We mount a small air cylinder above a valve block and want the space between them open, so that a leaking stem seal shows at once. Four spacers per cylinder do this.

The cylinder's underside must stand 24 mm above the block, because the stem's length is settled. Long M3 screws run down through cylinder and spacers into the block, on an 18 mm square centred on the stem. On the same axis sits a round gland head, 16 mm in diameter. The cylinder's body is 29 mm square.

It pushes and pulls with 90 N, many thousand times a week, and the screws' tension, about 1.5 kN each, passes through the spacers. Resin and solvent may drip on them. The head moves, so keep them light. There are two cylinders on each machine: 960 pieces a year.

Each screw stands 12.7 mm from the stem, and the gland head takes 8 mm of that, so a spacer may have a radius of 4.7 mm at most. I choose a plain tube of 8 mm outside diameter, which leaves 0.7 mm to the gland. Its 3.4 mm bore clears the M3 screw.

The section is 41 mm². A screw tension of 1.5 kN presses it with 36 MPa, far below what 6061-T6 bears. The cylinder's own 90 N, shared by four, adds about 22 N each. Aluminium is therefore strong enough and keeps the moving head light.

All posts must be equally long, or the cylinder tilts and the stem rubs. Turning suits that: bore, outside and both 24 mm end faces come off a bar in a short cycle. A 0.3 mm chamfer keeps burrs off the outer rims. The bore's two rims are drawn sharp, and a burr there would tilt the cylinder too, so they must be broken by 0.1 to 0.2 mm before anodising. Black anodising protects the surface from solvent and cleaning.

The part in OpenSCAD (millimetres):

```openscad
// Cylinder post.

$fn = 96;

CLEARANCE = 3.4;  // M3
POST_H = 24;
POST_R = 4;
CHAMFER = 0.3;

module post() {
    rotate_extrude()
        polygon([
            [CLEARANCE / 2, 0],
            [POST_R - CHAMFER, 0],
            [POST_R, CHAMFER],
            [POST_R, POST_H - CHAMFER],
            [POST_R - CHAMFER, POST_H],
            [CLEARANCE / 2, POST_H]
        ]);
}

post();
```
